Inside a plug-in timer, one part must hold the time-setting potentiometer and two circuit boards at the right height over the plug base. Datum: the base's floor and the knob's axis.

- The potentiometer hangs with its mounting face at 45.8 mm. Body 17 mm across; M7 bush 6.5 mm long; locating tab 2.6 x 1.2 mm at y = 7.5.
- On the same bush go a 1.6 mm front board with a 2.3 mm locating hole at y = 17, a 0.5 mm washer and a 2 mm nut.
- The main board, 1.6 x 43 mm, stands at x = -14.4; its top edge is at 45.5. A three-pin header joins the boards at x = -12.3, y = 12.
- A relay on the main board reaches from x = -13.6 to 13.7, from 14.7 to 29.8 mm up, and from y = -11.6 to 19.7 at the board, with sides that lean in by 0.5°. It is there before the base goes on.
- Base: two windows, 8.6 mm wide, centred at x = -2, top edge 2.65 mm up, in rims 43.8 mm apart inside.
- Four switch joints project 1.4 mm under the front board at x = ±3.8, y = -17.8 and -20.4.
- Mains circuit, V-0, 60 °C inside.
- Quick to fit: 100,000 a year.

Quick fitting means no screws, so I make a deck with two legs that clip into the base, moulded in PBT-GF30 V0.

The deck is 1.6 mm thick. With board, washer and nut the stack is 1.6 + 1.6 + 0.5 + 2 = 5.7 mm, inside the 6.5 mm bush, so one nut clamps everything. A slot takes the potentiometer's tab. A 2 mm dowel enters the front board, so neither can turn.

The legs are 45.8 mm long and taper from 13 to 8 mm in width. Their barbs stand 1.2 mm behind the rims. Bending a leg that far strains it by 3 x 1.1 x 1.2 / (2 x 43.3²) = 0.11%, which a glass-filled plastic bears easily.

But the leg at y > 0 has little room to bend. At 30 mm below the deck it swings in by 1.2 x 30² x (3 x 43.3 - 30) / (2 x 43.3³) = 0.66 mm, and a leg 1.7 mm thick would stand only 0.3 mm from the relay. So I make both legs 1.1 mm thick at the deck and 1 mm at the foot. The 0.6 mm comes off their inner faces, which leaves 0.9 mm. PBT-GF30 is sold in grades that are V-0 down to 0.8 mm, and the thinner legs need one of these.

Short ribs under the deck, 1.8 mm apart, hold the main board's top edge. Openings clear the header and the switch's solder joints.

CAD program (OpenSCAD, mm):

```openscad
// Carrier. A deck for the potentiometer and the front board, on two legs that clip into the base.
// Z = 0 is the deck's underside, 45.8 above the base's floor; the knob's axis is X = Y = 0.

$fn = 96;

DRAFT = 0.5;
WALL = 1.5;
PLAY = 0.15;
BOARD_T = 1.6;
BOSS_Z = 21;
CASE_H = 50;
WINDOW_Y = 19.1;
BASE_H = CASE_H - 2 * (WALL + PLAY);
BASE_T = 2;
CLIP_BARB = 1.4;
LEG_X = -2;
LEG_W = 13;
LEG_FOOT_W = 8;
LEG_T = 1;  // at the foot; thin, so that the leg can bend beside the relay
CLIP_H = 2.5;
CARRIER_T = 1.6;
CARRIER_W = 21.5;
GUIDE_Y = 20;
GUIDE_L = 2.4;
GUIDE_T = 1.4;
DOWEL_Y = 17;
DOWEL_D = 2;
BUSH_HOLE = 7.2;
FRONT_BOARD_Z = 70.4;
MAIN_BOARD_X = -15.2;
CARRIER_Z = FRONT_BOARD_Z - CARRIER_T;
LEG_L = CARRIER_Z - BOSS_Z - BASE_T;
LEG_Y = BASE_H / 2 - WALL - PLAY;
GUIDES = [for (side = [-1, 1], end = [-1, 1])
    [MAIN_BOARD_X + BOARD_T / 2 + side * (BOARD_T + GUIDE_T + 0.2) / 2, end * GUIDE_Y]];
POT_D = 17;
POT_TAB_Y = 7.5;
GRID = 2.54;
HEADER_X = MAIN_BOARD_X + BOARD_T + GRID / 2;
HEADER_Y = 12;

y = LEG_Y - (LEG_L - CLIP_H) * tan(DRAFT);

module rounded_rectangle(size, r) {
    offset(r = r)
        square([size.x - 2 * r, size.y - 2 * r], center = true);
}

// A block on z = 0, with sides that lean in as they rise.
module drafted_block(size, height) {
    inset = 2 * height * tan(DRAFT);
    linear_extrude(height, scale = [1 - inset / size.x, 1 - inset / size.y])
        square(size, center = true);
}

// The outline of the carrier's legs, which narrow toward their clips.
module leg_taper() {
    translate([LEG_X, 0, 0])
        rotate([90, 0, 0])
            linear_extrude(2 * BASE_H, center = true)
                polygon([
                    [LEG_W / 2, 0], [-LEG_W / 2, 0],
                    [-LEG_FOOT_W / 2, -LEG_L], [LEG_FOOT_W / 2, -LEG_L]
                ]);
}

module leg_profile() {
    polygon([
        [y, 0], [y - LEG_T - 0.1, 0],
        [LEG_Y - LEG_T, -LEG_L], [LEG_Y - 0.3, -LEG_L],
        [LEG_Y + CLIP_BARB, CLIP_H - 0.5 - LEG_L],
        [LEG_Y + CLIP_BARB, CLIP_H - LEG_L],
        [LEG_Y, CLIP_H - LEG_L]
    ]);
}

module legs() {
    intersection() {
        translate([LEG_X, 0, 0])
            rotate([90, 0, 90])
                linear_extrude(LEG_W + 2, center = true) {
                    leg_profile();
                    mirror([1, 0]) leg_profile();
                }
        leg_taper();
    }
}

module deck() {
    linear_extrude(CARRIER_T)
        difference() {
            union() {
                translate([LEG_X + LEG_W / 2 - CARRIER_W, -y])
                    square([CARRIER_W, 2 * y]);
                circle(d = POT_D);
            }
            circle(d = BUSH_HOLE);
            translate([0, POT_TAB_Y])
                square([2.8, 1.5], center = true);
            translate([HEADER_X, HEADER_Y])
                rounded_rectangle([GRID + 1, 3 * GRID + 1], 0.5);
            // room for the range switch's joints
            for (side = [-1, 1])
                translate([side * 3 * GRID / 2, -WINDOW_Y])
                    rounded_rectangle([GRID, 2 * GRID + 1], 0.5);
        }
}

module carrier() {
    legs();
    deck();
    for (guide = GUIDES)
        translate(guide)
            mirror([0, 0, 1])
                drafted_block([GUIDE_T, GUIDE_L], 2.5);
    dowel_h = BOARD_T + 0.4;
    translate([0, DOWEL_Y, CARRIER_T])
        cylinder(h = dowel_h, r1 = DOWEL_D / 2, r2 = DOWEL_D / 2 - dowel_h * tan(DRAFT));
}

carrier();
```
